On a vacuum lifter's swivel, the suction hose joins a steel box through a 50 mm hole in its 3 mm wall, and this part makes the connection. Outside it takes a hose of 60.3 mm bore under two 12 mm clips and must keep it on when the operator tugs; inside, a rubber-faced poppet 33.5 mm across comes up square from the opposite wall and must seal against it, its face then 15 mm in from the box's outer face. The vacuum reaches 40 kPa, the joint to the box must be airtight, and forty are needed a year.

Hose connection and valve seat share one axis, so I make them one turned piece of S235 that can be welded to the box. The bead and the wide bore are turned first, then the part is reversed for the nose.

The nose is 41 mm across with a 29 mm bore, and its end face is the seat. Past the bore's 0.5 mm chamfer, the 33.5 mm poppet bears on a ring about 1.7 mm wide. Behind the nose, a 49.6 mm register centres the part in the box's hole, and the shoulder of the hose barrel rests on the outside, where the weld runs.

The barrel is 60.3 mm across and 60 mm long. Both clips fit between the box and a 63 mm bead, which stops the hose from creeping off. Beyond the bead the end tapers to about 58 mm, so that the hose starts easily. From 5 mm outside the box the bore opens to 52 mm, so only the first 20 mm behind the seat is narrow.

The part in CadQuery (millimetres):

```python
"""Inlet spigot."""

import cadquery as cq

WALL = 3
BOSS_EDGE = 0.5  # chamfers of turned bosses
SHUT_OFF_PORT = 29
INLET_PORT = 50
SUPPLY_BORE = 60.325
INLET_SPIGOT_L, INLET_NOSE_D, INLET_NOSE_L, INLET_SPIGOT_BORE, INLET_SPIGOT_STEP = 60, 41, 15, 52, 5  # its nose is the suction valve's seat
INLET_BEAD_D = 63
INLET_BEAD_Z = 47


def contour(steps, edge=1.0, inside=False):
    """(r, z) along turned steps (d, from z, to z), with a chamfer on every corner that stands out."""
    way, points = (1 if inside else -1), []
    for k, (d, z0, z1) in enumerate(steps):
        before, after = (steps[j][0] if 0 <= j < len(steps) else d + way * 9 for j in (k - 1, k + 1))
        points += [(d / 2 + way * edge, z0), (d / 2, z0 + edge)] if (before - d) * way > 2 * edge else [(d / 2, z0)]
        points += [(d / 2, z1 - edge), (d / 2 + way * edge, z1)] if (after - d) * way > 2 * edge else [(d / 2, z1)]
    return points


INLET_SPIGOT_OUTLINE = [*contour([(INLET_NOSE_D, -INLET_NOSE_L, -WALL), (INLET_PORT - 0.4, -WALL, 0), (SUPPLY_BORE, 0, INLET_BEAD_Z)], BOSS_EDGE)[:-2], (SUPPLY_BORE / 2, INLET_BEAD_Z - 2),
                        (INLET_BEAD_D / 2, INLET_BEAD_Z + 1), (INLET_BEAD_D / 2, INLET_BEAD_Z + 4), (SUPPLY_BORE / 2 - 1, INLET_SPIGOT_L)]
INLET_SPIGOT_INSIDE = contour([(SHUT_OFF_PORT, -INLET_NOSE_L, INLET_SPIGOT_STEP), (INLET_SPIGOT_BORE, INLET_SPIGOT_STEP, INLET_SPIGOT_L)], BOSS_EDGE, inside=True)

result = (
    cq.Workplane("XZ")
    .polyline([*INLET_SPIGOT_OUTLINE, *reversed(INLET_SPIGOT_INSIDE)])
    .close()
    .revolve(360, (0, 0, 0), (0, 1, 0))
)
```
